The encoder room of a servo motor needs a lid that keeps dust and drips out (IP51) and comes off for service.

Take the flat seat on the rear casting as datum. Below it is a bore 102 mm across and 5.5 mm deep, with a 0.5 mm lead-in. M3 threads lie at (±29, 46.5) and (±46.5, −29) mm from the centre, for screws 6 mm long with 5.3 mm of thread below the seat. At the top and bottom edges the casting has notches 9 mm wide, starting 52.2 mm from the centre, where a blade can get under the lid.

The encoder, 50 mm across, stands 3.8 mm above the seat and must not be touched. Up to 12 mm above the seat is free. The lid carries no load beyond handling. We build 12,000 motors a year.

A shallow dome clears the encoder and is stiffer than a flat plate of the same thickness. It rises 8.5 mm above the seat with 2 mm of wall at its crown, and leaves more than 1 mm over the encoder's edge.

Die-cast A380 gives the dome, rim and screw ears in one shot at this volume. Only the seat, pilot and seal gland are turned, in one chucking.

The pilot is 4.5 mm long and 0.04 mm smaller than the 102 mm bore. Its gland's floor lies 1.15 mm inside the bore and squeezes a 1.5 mm O-ring by 0.35 mm, so the seal doesn't depend on the screws pulling the rim down evenly.

The rim is 1.5 mm thick, which leaves 4.5 mm of each screw in its thread. It is 106 mm across and widens only at four ears and at two 7 mm tabs over the notches, where a blade can lift it against the O-ring's grip.

The model, in CadQuery:

```python
"""Cover."""

import math
import cadquery as cq

STOCK = 0.5
CAST_R = 1.5
LEAD_IN, SPIGOT_PLAY = 0.5, 0.04
GLAND_W = 2
GLAND_DEPTH = 1.15
SPIGOT_L, SPIGOT_WALL, GLAND_FROM = 4.5, 2.8, 1
PRY_TAB_W = 7
PRY_TAB_TO = 55
COVER_SEAT_D = 102
COVER_D, RIM_T, DOME_D, DOME_H, COVER_WALL, EAR_R = 106, 1.5, 102, 8.5, 2, 3.7
COVER_OUT, COVER_ALONG, COVER_HOLE_D = 46.5, 29, 3.4
COVER_SCREWS = [(i * a, b) for a, b in ((COVER_ALONG, COVER_OUT), (COVER_OUT, -COVER_ALONG)) for i in (1, -1)]


def spigot(d, way):
    """The turned wall of a spigot for a bore of d, with its gland and lead-in: (radius, z) from its shoulder at z = 0."""
    r, floor = (d - SPIGOT_PLAY) / 2, d / 2 - GLAND_DEPTH
    wall = [(r, 0), (r, GLAND_FROM), (floor, GLAND_FROM), (floor, GLAND_FROM + GLAND_W), (r, GLAND_FROM + GLAND_W), (r, SPIGOT_L - LEAD_IN), (r - LEAD_IN, SPIGOT_L)]
    return [(a, way * z) for a, z in wall]


def domed(corners, top):
    """A solid turned about z from (radius, z) corners, closed by a spherical cap from the last corner up to top."""
    base_r, base_z = corners[-1]
    radius = (base_r**2 + (top - base_z) ** 2) / (2 * (top - base_z))
    middle = (base_r / 2, top - radius + math.sqrt(radius**2 - (base_r / 2) ** 2))
    return (
        cq.Workplane("XZ")
        .polyline(corners)
        .threePointArc(middle, (0, top))
        .close()
        .revolve(360, (0, 0), (0, 1))
    )


COVER_ROOM_R = COVER_SEAT_D / 2 - SPIGOT_WALL

pry_tabs = cq.Workplane("XY").rect(PRY_TAB_W, 2 * PRY_TAB_TO).extrude(RIM_T).edges("|Z").fillet(1)

rim = (
    cq.Workplane("XY")
    .circle(COVER_D / 2)
    .extrude(RIM_T)
    .pushPoints(COVER_SCREWS)
    .circle(EAR_R)
    .extrude(RIM_T)
    .union(pry_tabs)
    .edges("|Z")
    .filter(
        lambda e: abs(math.hypot(e.Center().x, e.Center().y) - COVER_D / 2) < 0.01
        and abs(e.Center().y) > 1
        and abs(e.Center().x) > PRY_TAB_W
    )
    .fillet(2)
    .pushPoints(COVER_SCREWS)
    .circle(COVER_HOLE_D / 2)
    .cutThruAll()
)

# pilot for the O-ring
pilot = (
    cq.Workplane("XZ")
    .polyline([(0, 0), *spigot(COVER_SEAT_D, -1), (0, -SPIGOT_L)])
    .close()
    .revolve(360, (0, 0), (0, 1))
)

tip = -SPIGOT_L - STOCK
room = (
    domed([(0, tip), (COVER_ROOM_R, tip), (COVER_ROOM_R - 0.4, 1)], DOME_H - COVER_WALL)
    .edges(cq.selectors.RadiusNthSelector(0))
    .fillet(CAST_R)
)

cover = rim.union(domed([(0, RIM_T), (DOME_D / 2, RIM_T)], DOME_H)).union(pilot).cut(room)

result = cover
```
